- Rear wall of a small robot's chest. It ties the side walls together and carries the controller board, with the back cover and battery behind it.
- Datum: the chest's lower edge, on the shoulder axis and the middle plane.
- Side walls: 90.2 mm apart inside, ending 33 mm behind the datum. Each has two clearance holes for M2.5, 24 mm back, 22 and 62 mm up.
- Board: 84 × 56 mm, centred 41 mm up, its front face 36.8 mm back. M3 fixings on 75 × 47 mm; wire ends stick out of its front.
- The cover hangs on the same four fixings. Its 92 g battery is centred about 75 mm back.
- Screws can be reached only from outside. The wall comes off for repairs.
- Two a year.

The wall needs a flat back and two flanges, which is a shallow U in 1.2 mm 5052 sheet, laser cut and bent. It is 90.2 mm wide and fills the space between the side walls. Its 14 mm flanges point forward.

Four self-clinching M3 standoffs, 5 mm long, hold the board 3.8 mm off the sheet, so the wire ends stay clear. The cover's load goes through them too: the battery's 0.9 N acts 42 mm behind the sheet, only 38 N mm.

The standoffs' centres lie 4.5 mm from the plate's upper and lower edges, 1.5 mm less than the 6 mm that such standoffs need. Pressed in freely, they would bulge the edge and grip less, so a steel stop is clamped against that edge while they are pressed. A plate 59 mm high would do without the stop, but its upper edge would lie 70.5 mm up and touch the underside of the chest's top sheet.

Nobody can hold a nut inside the closed chest, so the flanges carry self-clinching M2.5 nuts in 4.2 mm holes. These lie well outside the bends.

The plate is 56 mm high, like the board. A window of 58 × 40 mm takes out the middle, where nothing is fixed, and saves 7 g high up in the robot.

The part in build123d (millimetres):

```python
"""Board plate. Rear wall of the chest."""

from build123d import *

T = 1.2
CLINCH_HOLE = 4.2
STANDOFF_D = 4.2                             # near the edge: press in with a steel stop clamped against it
BODY_HALF = 45.1                             # inside of the side walls
CHEST_REAR = 33
PLATE_SCREW_Y = 24
PLATE_SCREW_Z = (22, 62)
BOARD = (84, 56)
BOARD_Z = 41
BOARD_HOLES = [(x, y) for x in (-37.5, 37.5) for y in (-23.5, 23.5)]
X = Vector(1, 0, 0)
Y = Vector(0, 1, 0)
BOTH = (1, -1)
CUT, KEEP = Mode.SUBTRACT, Mode.INTERSECT
DOWN = (Align.CENTER, Align.CENTER, Align.MAX)


def at(point, z_dir, x_dir=None):
    return Location(Plane(origin=point, z_dir=z_dir, x_dir=x_dir))


def drill(d, depth, face, points):
    """Holes from points on a face that looks along `face`."""
    with Locations(*[at(p, face) for p in points]):
        Cylinder(d / 2, depth, align=DOWN, mode=CUT)


def outline(corners, r=0):
    """A polygon; r rounds all its corners."""
    with BuildSketch() as s:
        Polygon(*corners, align=None)
        if r:
            fillet(s.vertices(), r)
    return s.sketch


def plate(xs, ys, r=0):
    """A rectangle between two values on each axis."""
    (x0, x1), (y0, y1) = sorted(xs), sorted(ys)
    return outline([(x0, y0), (x1, y0), (x1, y1), (x0, y1)], r)


def channel(inside, legs, t=T):
    """Section of a U bent from sheet, to a radius of t: the web's outside lies on y = 0, the legs rise to y = legs."""
    with BuildSketch() as s:
        RectangleRounded(inside + 2 * t, 2 * legs, 2 * t, align=(Align.CENTER, Align.MIN))
        with Locations((0, t)):
            RectangleRounded(inside, 2 * legs, t, align=(Align.CENTER, Align.MIN), mode=CUT)
        Rectangle(2 * inside, legs, align=(Align.CENTER, Align.MIN), mode=KEEP)
    return s.sketch


def through(sketch, plane, mode=CUT):
    extrude(plane * sketch, amount=200, both=True, mode=mode)


low, high = BOARD_Z - BOARD[1] / 2, BOARD_Z + BOARD[1] / 2
with BuildPart() as wall:
    extrude(Pos(0, CHEST_REAR, low) * Rot(Z=180) * channel(2 * (BODY_HALF - T), CHEST_REAR - PLATE_SCREW_Y + 5), amount=high - low)
    drill(STANDOFF_D, T, Y, [(x, CHEST_REAR, BOARD_Z + z) for x, z in BOARD_HOLES])
    through(plate((-29, 29), (low + 8, high - 8), 5), Plane.XZ)
    for s in BOTH:
        drill(CLINCH_HOLE, T, s * X, [(s * BODY_HALF, PLATE_SCREW_Y, z) for z in PLATE_SCREW_Z])

result = wall.part
```
